One coil goes on one tooth of a motor core. Seen from the tooth's tip it runs clockwise, and both ends must leave on the arm's side. Six per motor makes 3 million a year.

The insulated tooth is 1.3 mm wide and 3.3 mm high, and free from radius 4.1 to 6.9. The next teeth stand at 30° on either side and need their half of each slot. From the tooth's mid-height, screw tips may come to 3.4 mm on the arm's side and 3.3 mm on the propeller's side; stay 0.7 mm clear of both.

The tooth's peak flux is 5.5 µWb and the coil must link about 130 µWb. Keep it under 0.16 Ω cold. It carries up to 2 A in steady running, in air of up to 40 °C.

130 / 5.5 gives 24 turns. Enamelled copper of 0.2 mm, wound directly on the tooth, lies at 0.22 mm pitch. The coil takes about 0.26 m of wire, so 0.0172 × 0.26 / 0.0314 = 0.14 Ω.

The slot narrows towards the root, so the layers shorten: 11 turns outward, 8 back, then 5 outward again. The third layer starts near radius 4.9, where the coil's half width is 1.30 mm and half the slot is 1.31 mm. It only just keeps to its side.

On the arm's side the turns bow 0.2 mm off the tooth and end 2.5 mm from mid-height. On the propeller's side they are pressed nearly flat and end at 2.34 mm. That leaves 0.9 and 0.96 mm to the screws. The two ends rise on opposite flanks, ready to run on to the next coil.

CAD program (build123d, mm):

```python
"""Clockwise coil."""

from math import cos, radians, sin
from build123d import *

SHEET_T, SHEETS = 0.2, 15  # bonded sheets
STACK_H = SHEETS * SHEET_T
STEM_W = 1.0
COAT = 0.15
WIRE_D, WIRE_PITCH, WIRE_BEND_R = 0.2, 0.22, 0.3
LAYER_TURNS = (11, 8, 5)
COIL_IN_X = 4.3
COIL_HALF_W, COIL_HALF_H = STEM_W / 2 + COAT + WIRE_PITCH / 2, STACK_H / 2 + COAT + WIRE_PITCH / 2
BOW, BOW_R = 0.2, 0.5  # the turns bow off the tooth on the arm's side, +z
FLAT_BOW = 0.04  # on the propeller's side they are pressed flat to a gauge, 0.9 and more past the propeller screws' tips
COIL_END_Z = 1.4  # where a coil's wire runs on to the next


def coil_bends():
    """The wire's quarter bends round a tooth that points along +x: start, middle, end and radius. The first and the last lie on the propeller's side, -z."""
    layers = [layer for layer, turns in enumerate(LAYER_TURNS) for _ in range(4 * turns)]
    x, bends = COIL_IN_X, []
    for k, (before, layer) in enumerate(zip(layers[1:], layers[2:])):
        side, end = ((1, -1), (-1, -1), (-1, 1), (1, 1))[k % 4]
        bow, inner_r = (BOW, BOW_R) if end > 0 else (FLAT_BOW, WIRE_BEND_R)
        radius, advance = inner_r + layer * WIRE_PITCH, WIRE_PITCH / 4 * (-1 if before % 2 else 1)
        y, z = side * (COIL_HALF_W + before * WIRE_PITCH - radius), end * (COIL_HALF_H + bow - inner_r)
        bends.append((*[(x + advance * t, y + radius * cos(radians(90 * (k + t))), z - radius * sin(radians(90 * (k + t)))) for t in (0, 0.5, 1)], radius))
        x += advance
    return bends


def coil_ends():
    bends = coil_bends()
    return [(x, y, COIL_END_Z) for x, y, _ in (bends[0][0], bends[-1][2])]


bends, (first, last) = coil_bends(), coil_ends()
with BuildLine() as wire:
    here = first
    for start, middle, end, _ in bends:
        Line(here, start)
        ThreePointArc(start, middle, end)
        here = end
    Line(here, last)
with BuildPart() as coil:
    with BuildSketch(Plane(first)):
        Circle(WIRE_D / 2)
    sweep(path=wire.wire())

result = coil.part
```
